Front half of a flat gear servo's housing: it holds the output shaft's front bush, steadies the gear pins and bolts to a bracket. Datum: output axis at the joint; x away from the motor, z forward, mm.

- Rear half: 95.5 x 60.5, square end at x 24.2, far end R71.3 about the axis
- 3 mm dowels: (8, -26), (-50, 26), up to z 3.5
- M2.5 x 12 screws: (19.5, ±26), (-61.5, ±26), (-7, 26), (-11.5, -26), 6 mm into the rear half
- 3 mm pins: (-52.7, -9.0), shim at z 3.7; (-41.0, -6.3), (-38.8, 9.1), shims at 6.1; all end at 8
- 4 mm pins: (-21.0, 11.6) and, for a later version, (-22.8, -7.4); shims at 3.4, ends at 7.5
- Bush: 14 x 12, flange 18 x 3, thrust face z 3
- Bracket: z 15, M4 at (0, ±20), (-40, ±20)

Gears reach z 5.5. Loads: bush 760 N, 4 mm pin 650 N. 6,000 a year.

At 6,000 a year a die pays for this many bosses, so the case is cast in A380, with 2.4 mm walls and a 1.8 mm floor. Its walls draft 1.5 degrees outside and 3 inside.

Joint, bush seat and pin seats are cut in one clamping, with 0.4 mm of stock on their faces, so their positions agree. The dowels fit with 0.03 mm of play and locate the case. The gear pins get 0.07 mm, which leaves room for a slight lean. Their holes run past the 1.8 mm floor, so a low bump covers each one outside.

The bush presses in from inside and its flange seats against the casting. The nose round it is 18.6 mm across, which leaves 2.3 mm of wall. Ribs 1.6 mm wide tie it to the 4 mm pins' seats and the three nearest walls. Four 9 mm bosses reach the bracket's plane, tapped M4 6 mm deep. The screw heads sink into 2 mm recesses.

The part in CadQuery (millimetres):

```python
"""Front case."""

import math
import cadquery as cq


def polar(start, distance, angle):
    """The point that lies a distance from start, at an angle from +x."""
    return start[0] + distance * math.cos(math.radians(angle)), start[1] + distance * math.sin(math.radians(angle))


def slope(angle):
    return math.tan(math.radians(angle))


ORIGIN = (0, 0)
# module, pinion, wheel, z, width, angle
MESHES = [  # wheels that overlap lie 0.7 apart, more than end play, scatter and tilt take together
    (0.5, 11, 25, -2, 2, 92),
    (0.5, 12, 36, 0.7, 2, 193),
    (0.6, 11, 41, 3.4, 2, 262),
    (0.8, 11, 34, -0.8, 3.5, 188),
    (1.0, 11, 37, -6.5, 5, 151),
]


def centre_distance(mesh):
    module, pinion, wheel = mesh[:3]
    return module * (pinion + wheel) / 2


AXES = [ORIGIN]  # motor, clusters 1 to 4, output
for mesh in reversed(MESHES):
    AXES = [polar(AXES[0], centre_distance(mesh), mesh[-1]), *AXES]
SPARE_AT = polar(ORIGIN, centre_distance(MESHES[-1]), 198)  # seat of the last cluster in the four-stage version
CLUSTERS = {  # teeth_end, spigot_end, pin, pin_l, pin_z, bump
    1: (3.1, -2.1, 3, 16, -8, 5),
    2: (5.5, 0.6, 3, 16, -8, 5.5),
    3: (-1.2, 5.5, 3, 16, -8, 5.5),
    4: (-6.5, 2.8, 4, 20, -12.5, 5.5),
}
DOWEL_PLAY, SEAT_PLAY = 0.03, 0.07  # in the front case: the dowels locate it, and the gear pins' seats leave room for their lean
SHIM_T = 0.5  # DIN 988
END_PLAY = 0.1  # at each end of a cluster and of the output shaft
LEAD, SMALL_LEAD = 0.3, 0.2  # lead-in chamfers
CASE_L, CASE_W, HALF_T = 95.5, 60.5, 8
SQUARE_END = 24.2
END_R = CASE_L - SQUARE_END  # the round end is an arc about the output axis
CORNER_R, EDGE_R = 3.5, 0.6
WALL, FLOOR = 2.4, 1.8
FLOOR_Z = HALF_T - FLOOR
DRAFT, INNER_DRAFT, CORE_DRAFT = 1.5, 3, 4
FILLET = 0.8
STOCK = 0.4  # left on the castings for machining
SCREWS = [(x, y) for x in (19.5, -61.5) for y in (26, -26)] + [(-7, 26), (-11.5, -26)]
DOWELS = [(8, -26), (-50, 26)]
DOWEL_D = 3
DOWEL_SEAT_END = 4.5
POST_D, POST_BLEND = 6.4, 1.6
SCREW_HOLE = 2.9
RECESS_D, RECESS_DEPTH = 5.4, 2
MOUNT_SQUARE, MOUNT_D, BOSS_H = 40, 9, 7
MOUNTS = [(x, y) for x in (0, -MOUNT_SQUARE) for y in (MOUNT_SQUARE / 2, -MOUNT_SQUARE / 2)]
MOUNT_THREAD, MOUNT_PITCH, MOUNT_MOUTH = 4, 0.7, 4.8
MOUNT_THREAD_L, MOUNT_DRILL_L = 6, 7.1
NOSE_Z = HALF_T + BOSS_H
NOSE_D = 18.6
NOSE_RING_D = 22  # inside
BUMP_H, SPARE_BUMP = 1.5, 5.2
SEAT_WALL = 1.6  # round a pin
SEAT_END = 0.5  # drilled past the reamer
SPOT_D = 8  # thrust faces
RIB_W, RIB_Z = 1.6, 4
DRILL_POINT = 140
SHOULDER_Z = 2.4
FRONT_BUSH_D, FRONT_FLANGE_D, FRONT_FLANGE_T = 14, 18, 3  # flush with the nose
BUSH_CHAMFER = 0.4
FLANGE_PLAY = 0.4
FRONT_BUSH_Z = SHOULDER_Z + END_PLAY + SHIM_T
FRONT_FLANGE_Z = FRONT_BUSH_Z + FRONT_FLANGE_T


def thrust_face(n):
    """The face of the front case on which the shims of cluster n lie."""
    teeth_end, spigot_end = CLUSTERS[n][:2]
    return round(max(teeth_end, spigot_end) + END_PLAY + SHIM_T, 2)


SEATS = [  # at, d, front, pin_end, bump
    (AXES[n], pin, thrust_face(n), pin_z + pin_l, bump)
    for n, (_, _, pin, pin_l, pin_z, bump) in CLUSTERS.items()
]
SEATS.append((SPARE_AT, *SEATS[-1][1:-1], SPARE_BUMP))
PIN_ROOM = 0.2


def turned(profile):
    """A solid of revolution about z from (radius, z) points."""
    return cq.Workplane("XZ").polyline(profile).close().revolve(360, (0, 0, 0), (0, 1, 0))


def polygon(*points):
    return cq.Sketch().face(cq.Wire.makePolygon([cq.Vector(x, y, 0) for x, y in points], close=True))


def rounded(section, corner, radius):
    """The section with a fillet at one corner."""
    return section.reset().vertices(cq.selectors.NearestToPointSelector((*corner, 0))).fillet(radius).reset()


def boss(d, high, draft=DRAFT, root=FILLET, edge=0.4):
    """A drafted boss that stands on z = 0 and blends into that face; d is its top."""
    foot = d / 2 + high * slope(draft)
    skirt = foot + root + 0.05
    section = polygon((0, -0.3), (skirt, -0.3), (skirt, 0), (foot, 0), (d / 2, high), (0, high))
    section = rounded(section, (foot, 0), root)
    if edge:
        section = rounded(section, (d / 2, high), edge)
    return cq.Workplane("XZ").placeSketch(section).revolve(360, (0, 0, 0), (0, 1, 0))


def rib(start, end, wide, high, draft=INNER_DRAFT, root=FILLET):
    """A drafted rib that stands on z = 0, from start to end."""
    way = cq.Vector(*end) - cq.Vector(*start)
    foot = wide / 2 + high * slope(draft)
    skirt = foot + root + 0.05
    half = [(skirt, -0.3), (skirt, 0), (foot, 0), (wide / 2, high)]
    section = polygon(*half, *[(-x, y) for x, y in reversed(half)])
    section = rounded(section, (foot, 0), root)
    section = rounded(section, (-foot, 0), root)
    plane = cq.Plane(origin=(*start, 0), xDir=cq.Vector(0, 0, 1).cross(way), normal=way)
    return cq.Workplane(plane).placeSketch(section).extrude(way.Length)


def core(d, z_from, z_to, draft=CORE_DRAFT):
    """A cored hole that is d across at z_from and narrows toward z_to."""
    return turned([(0, z_from), (d / 2, z_from), (d / 2 - abs(z_to - z_from) * slope(draft), z_to), (0, z_to)])


def bored(d, z_from, z_to, mouth=LEAD, pilot=None, pilot_to=None, point=0):
    """A hole from the face at z_from to z_to with a chamfered mouth; the drill of size pilot runs on to pilot_to."""
    way = math.copysign(1, z_to - z_from)
    profile = [(0, z_from - way * STOCK), (d / 2 + mouth, z_from - way * STOCK), (d / 2 + mouth, z_from)]
    profile += [(d / 2, z_from + way * mouth), (d / 2, z_to)]
    if pilot:
        return turned(profile + [(pilot / 2, z_to), (pilot / 2, pilot_to), (0, pilot_to + way * point)])
    return turned(profile + [(0, z_to)])


def slab(d, z_from, z_to):
    """What a cutter of diameter d clears between two levels."""
    return turned([(0, z_from), (d / 2, z_from), (d / 2, z_to), (0, z_to)])


def case_outline(inset=0):
    x, y, r = SQUARE_END - inset, CASE_W / 2 - inset, END_R - inset
    arc_x = -math.sqrt(r**2 - y**2)
    outline = (
        cq.Workplane("XY")
        .moveTo(x, -y)
        .lineTo(x, y)
        .lineTo(arc_x, y)
        .threePointArc((-r, 0), (arc_x, -y))
        .close()
    )
    return cq.Sketch().face(outline.val())


def shell():
    """The outside of the front half, from the die's parting to its face."""
    outline = case_outline().vertices().fillet(CORNER_R).reset()
    half = cq.Workplane("XY", origin=(0, 0, -STOCK)).placeSketch(outline).extrude(HALF_T + STOCK, taper=DRAFT)
    return half.faces(">Z").edges().fillet(EDGE_R)


def on_wall(v):
    """Whether a corner of the hollow lies on the inside of the case wall."""
    return min(abs(abs(v.Y) - CASE_W / 2 + WALL), abs(v.X - SQUARE_END + WALL), abs(math.hypot(v.X, v.Y) - END_R + WALL)) < 0.01


def gear_room():
    """The hollow of the front half, round the posts for screws and dowels."""
    outline = case_outline(WALL).push(SCREWS + DOWELS).circle(POST_D / 2, mode="s").reset().clean()
    outline = outline.vertices().filter(on_wall).fillet(POST_BLEND).reset()
    room = cq.Workplane("XY", origin=(0, 0, -STOCK)).placeSketch(outline).extrude(FLOOR_Z + STOCK, taper=INNER_DRAFT)
    return room.faces(">Z").edges().fillet(FILLET)


def facing():
    """The stock that is faced off the joint."""
    return cq.Workplane("XY").rect(2 * CASE_L, 2 * CASE_W).extrude(-2 * STOCK)


def seat_boss(d, floor, face):
    """The boss that carries a thrust face and steadies a pin, as cast."""
    high = abs(face - floor) + STOCK
    return boss(d + 2 * SEAT_WALL, high, INNER_DRAFT, root=min(FILLET, high - 0.1), edge=0)


def hanging(part, at, z):
    """A boss or rib put in place so that it hangs toward -z."""
    return part.rotate((0, 0, 0), (1, 0, 0), 180).translate((*at, z))


def front_outside():
    """What the cavity of the front die forms."""
    outside = shell().union(boss(NOSE_D, BOSS_H, root=0.5, edge=0.5).translate((0, 0, HALF_T)))
    for at in MOUNTS:
        outside = outside.union(boss(MOUNT_D, BOSS_H, root=0.5).translate((*at, HALF_T)))
    for at, _, _, _, bump in SEATS:
        outside = outside.union(boss(bump, BUMP_H, CORE_DRAFT, root=0.4, edge=0.5).translate((*at, HALF_T)))
    for at in SCREWS:
        outside = outside.cut(core(RECESS_D, HALF_T, HALF_T - RECESS_DEPTH, 7).translate((*at, 0)))
    for at in MOUNTS:
        outside = outside.cut(core(MOUNT_THREAD - MOUNT_PITCH, NOSE_Z, NOSE_Z - 5.6).translate((*at, 0)))  # leads the tap drill
    return outside


def front_inside():
    """What the core of the front die forms."""
    inside = gear_room().cut(hanging(boss(NOSE_RING_D, FLOOR_Z - RIB_Z + 0.2, INNER_DRAFT), ORIGIN, FLOOR_Z))
    for at, d, front, _, _ in SEATS:
        inside = inside.cut(hanging(seat_boss(d, FLOOR_Z, front), at, FLOOR_Z))
    # ribs tie the nose to the last pin and to the walls
    for x, y in (AXES[4], SPARE_AT, (SQUARE_END, 0), (0, CASE_W / 2), (0, -CASE_W / 2)):
        inside = inside.cut(hanging(rib(ORIGIN, (x, -y), RIB_W, FLOOR_Z - RIB_Z), ORIGIN, FLOOR_Z))
    inside = inside.union(core(FRONT_FLANGE_D + FLANGE_PLAY - STOCK, RIB_Z - 0.4, FRONT_FLANGE_Z - STOCK, 8))
    inside = inside.union(core(FRONT_BUSH_D - STOCK, FRONT_FLANGE_Z - STOCK, NOSE_Z, 3.2))
    for at in SCREWS:
        inside = inside.union(core(SCREW_HOLE + 0.8, -STOCK, HALF_T - RECESS_DEPTH, 3.8).translate((*at, 0)))
    return inside


tap_drill = MOUNT_THREAD - MOUNT_PITCH
case = (
    front_outside()
    .cut(front_inside())
    .cut(facing())
    .cut(slab(FRONT_FLANGE_D + FLANGE_PLAY, FRONT_BUSH_Z, FRONT_FLANGE_Z))
    .cut(bored(FRONT_BUSH_D, FRONT_FLANGE_Z, NOSE_Z, BUSH_CHAMFER))
    .cut(bored(FRONT_BUSH_D, NOSE_Z, FRONT_FLANGE_Z, SMALL_LEAD))
)
for at, d, front, pin_end, _ in SEATS:
    end = pin_end + PIN_ROOM
    case = case.cut(slab(SPOT_D, 0, front).translate((*at, 0)))
    pin_seat = bored(d + SEAT_PLAY, front, end, pilot=d - 0.1, pilot_to=end + SEAT_END)
    case = case.cut(pin_seat.translate((*at, 0)))
for at in DOWELS:
    dowel_seat = bored(DOWEL_D + DOWEL_PLAY, 0, DOWEL_SEAT_END, pilot=DOWEL_D - 0.1, pilot_to=DOWEL_SEAT_END + SEAT_END)
    case = case.cut(dowel_seat.translate((*at, 0)))
for at in MOUNTS:  # M4 on a 40 mm square
    thread = bored(MOUNT_THREAD, NOSE_Z, NOSE_Z - MOUNT_THREAD_L, (MOUNT_MOUTH - MOUNT_THREAD) / 2, tap_drill, NOSE_Z - MOUNT_DRILL_L,
                   tap_drill / 2 / slope(DRILL_POINT / 2))
    case = case.cut(thread.translate((*at, 0)))

result = case
```
